The ball joints of a robot's paired rods are open cups, held shut only by a tension spring between the rods. Design that spring.

- It hangs between two wire brackets of 2.5 mm wire. Fitted, the insides of its eyes are 52.5 mm apart, and this distance stays the same as the robot moves.
- Pull when fitted: 175 N, within 10%.
- To hook on the second bracket, a fitter stretches it by another 4.2 mm. It must not set.
- The brackets are threaded into the eyes beforehand and must not jump out.
- It works above food, with splashes and no grease.
- 1,800 a year.

The length never changes in service, so the force at one length matters, and the stretch during fitting sets the stress. I coil 2.5 mm wire of 17-7 PH stainless steel to 14 mm outside, with ten close-wound coils and an eye at each end, and have it age-hardened after coiling to at least 1,850 MPa. Free, it is 53 mm long. Fitted, it is 57.5 mm over the eyes.

The rate is 76,000 x 2.5⁴ / (8 x 11.5³ x 10) = 24.4 N/mm. The 4.5 mm of stretch gives 110 N, and 65 N of wound-in tension, which must be left in the closed coils after hardening, brings it to 175 N. That tension varies from lot to lot, so each lot is tested at the fitted length.

Another 4.2 mm for fitting raises the pull to 278 N. The coils then see about 700 MPa and the eyes 1,300 MPa in bending, where handbooks allow hardened wire 45% and 75% of its strength, or 830 and 1,390 MPa. Hard-drawn stainless wire would set as the spring is fitted: at this size it has a tensile strength of about 1,600 MPa, of which 35% is allowed in the coils and 55% in the eyes, or 560 and 880 MPa, and the same stretch would ask 680 and 1,270 MPa of it.

The eyes are 240 degree hooks, which keep the brackets in. Turned square from the last coil into an eye, the wire would break there first, so it runs through a bend whose inside radius is 2.6 mm at its tightest. Fitting twists the wire there with about 710 MPa, of the 40% or 740 MPa allowed. Each bend takes the place of a seventh of a turn and gives about as much as that did, so I still count ten coils.

CAD program (CadQuery, mm):

```python
"""Spring. A tension spring along z, with a hook at each end."""

import math

import cadquery as cq

PAIR = 105
WIRE = 2.5
APEX = 27.5
SPRING_D, SPRING_WIRE, SPRING_COILS = 14, 2.5, 10  # 17-7 PH stainless, age-hardened after coiling to at least 1850 MPa
BEND, BEND_TURN, BEND_HANDLE = 5, 50, 2.85  # from the last coil into a hook: height, degrees about z, and the curve's handles; 2.6 inside at its tightest
SPRING_FITTED = PAIR - 2 * APEX + WIRE + 2 * SPRING_WIRE + 0.04  # over the hooks

r = (SPRING_D - SPRING_WIRE) / 2
coil = SPRING_FITTED - 2 * SPRING_D
pitch = coil / SPRING_COILS
rise = pitch * BEND_TURN / 360  # each bend takes the place of so much coil
helix = cq.Wire.makeHelix(pitch, coil - 2 * rise, r, cq.Vector(0, 0, SPRING_D + rise)).rotate(
    cq.Vector(0, 0, 0), cq.Vector(0, 0, 1), BEND_TURN
)
coils = (
    cq.Workplane(cq.Plane(helix.positionAt(0), normal=helix.tangentAt(0)))
    .circle(SPRING_WIRE / 2)
    .sweep(helix, isFrenet=True)
)

# The lower hook; its wire starts just inside the coil's end
start = helix.positionAt(0.0003)
heading = helix.tangentAt(0.0003)
foot = SPRING_D - BEND
eye = [
    cq.Vector(r * math.cos(math.radians(turn)), 0, SPRING_D / 2 - r * math.sin(math.radians(turn)))
    for turn in (0, 120, 240)
]
path = cq.Wire.assembleEdges(
    [
        cq.Edge.makeBezier(
            [start, start - heading * BEND_HANDLE, cq.Vector(r, 0, foot + BEND_HANDLE), cq.Vector(r, 0, foot)]
        ),
        cq.Edge.makeLine(cq.Vector(r, 0, foot), eye[0]),
        cq.Edge.makeThreePointArc(*eye),
    ]
)
hook = (
    cq.Workplane(cq.Plane(start, normal=heading * -1))
    .circle(SPRING_WIRE / 2 - 0.01)
    .sweep(path, transition="transformed")
)

result = coils.union(hook).union(
    hook.rotate((0, 0, 0), (1, 0, 0), 180).translate((0, 0, SPRING_FITTED))
)
```
